- Closes the lower end of a small gearbox bore, guides the worm shaft there and keeps the worm from dropping out.
- Datum: the housing's lower face, on the shaft's axis; up is into the housing.
- Housing: a 12.02 mm bore, and two M2 threads at x = ±9.6, y = 1.4.
- Shaft: 3.96 mm, with a 7 mm shoulder facing down at +2.4. It wants 0.1 to 0.2 mm of end float.
- When the hand opens against its stop, the shoulder pushes down with up to 525 N, at up to 615 rpm.
- Under it turns a 14 mm pinion on the same shaft, top face at -3.3. The motor's 13 mm gear drives it at the same height, from an axis at x = -7.5, y = 10. Screw heads of 3.8 mm must miss both.
- Molybdenum grease; no room for a separate bearing.
- 300 needed yearly.

One piece of phosphor bronze can be lid, bush and thrust washer together, so I mill it whole. A spigot of 11.96 mm centres it in the housing. It is 2.25 mm high, which leaves 0.15 mm of float under the worm's shoulder.

The 4 mm bore runs through spigot and plate, 4.25 mm in all, with 0.04 mm of play on the shaft. At 525 N the shoulder bears on about 23 mm² of the spigot's face, or 23 MPa, which greased bronze takes for the short time a stall lasts.

The plate is 2 mm thick and stays 1.3 mm above the pinion. Two ears carry the screws 9.7 mm from the axis. Their heads hang lower than the pinion's top, but pass 0.8 mm outside its teeth. The head at x = -9.6 passes 0.4 mm outside the motor gear's; one as high but 4.7 mm wide would touch them.

CAD program (CadQuery, mm):

```python
"""Bearing flange. The finger worm's lower bearing; its spigot's face takes the thrust of opening. The origin is on its joint face."""

import math
import cadquery as cq

RUN = 0.04  # running play, off the shaft
SMALL_LEAD_IN = 0.2
CLEARANCE = {1.6: 1.8, 2: 2.2, 2.5: 2.7, 3: 3.4, 4: 4.1}
SHAFT_D = 4
ROW_Y, KNUCKLE_Z = 3, 125
SPUR_MODULE = 0.5
GEAR_TEETH = 22
IDLER_TEETH = 24
SPUR_CENTRES = SPUR_MODULE * (GEAR_TEETH + IDLER_TEETH) / 2
ROW_Z = KNUCKLE_Z - 2 * SPUR_CENTRES
FINGER_MODULE, FINGER_WORM_D, FINGER_TEETH = 0.8, 9.2, 30
END_FLOAT = 0.15
WORM_HALF = 7.4
THRUST_D = 12
WORM_Y = ROW_Y - (FINGER_MODULE * FINGER_TEETH + FINGER_WORM_D) / 2
BEARING_EAR_R, BEARING_EAR, BEARING_SCREWS = 2.3, 2, [(side * 9.6, WORM_Y + 1.4) for side in (-1, 1)]
TROUGH_Z = 92.2
BARREL_HALF = 7.1

BEARING_SPIGOT = ROW_Z - WORM_HALF - END_FLOAT - TROUGH_Z

left, right = [(x, y - WORM_Y) for x, y in BEARING_SCREWS]


def polar(centre, r, angle):
    return (centre[0] + r * math.cos(angle), centre[1] + r * math.sin(angle))


def mirrored(point):
    return (-point[0], point[1])


# The flange's flanks are tangent to its round middle and to its ears
middle_r = BARREL_HALF - 0.5
ear_angle = math.atan2(right[1], right[0])
spread = math.acos((middle_r - BEARING_EAR_R) / math.hypot(*right))
middle_top = polar((0, 0), middle_r, ear_angle + spread)
middle_bottom = polar((0, 0), middle_r, ear_angle - spread)
ear_top = polar(right, BEARING_EAR_R, ear_angle + spread)
ear_tip = polar(right, BEARING_EAR_R, ear_angle)
ear_bottom = polar(right, BEARING_EAR_R, ear_angle - spread)

result = (
    cq.Workplane("XY")
    .moveTo(*middle_top)
    .lineTo(*ear_top)
    .threePointArc(ear_tip, ear_bottom)
    .lineTo(*middle_bottom)
    .threePointArc((0, -middle_r), mirrored(middle_bottom))
    .lineTo(*mirrored(ear_bottom))
    .threePointArc(mirrored(ear_tip), mirrored(ear_top))
    .lineTo(*mirrored(middle_top))
    .threePointArc((0, middle_r), middle_top)
    .close()
    .extrude(-BEARING_EAR)
    # spigot
    .copyWorkplane(cq.Workplane("XY"))
    .circle((THRUST_D - RUN) / 2)
    .extrude(BEARING_SPIGOT)
    # shaft bore, with its lead-in
    .copyWorkplane(cq.Workplane("XY", origin=(0, 0, BEARING_SPIGOT)))
    .hole(SHAFT_D, BEARING_SPIGOT + BEARING_EAR)
    .faces(">Z")
    .edges(cq.selectors.RadiusNthSelector(0))
    .chamfer(SMALL_LEAD_IN)
    # screw holes
    .copyWorkplane(cq.Workplane("XY"))
    .pushPoints([left, right])
    .hole(CLEARANCE[2], BEARING_EAR)
)
```
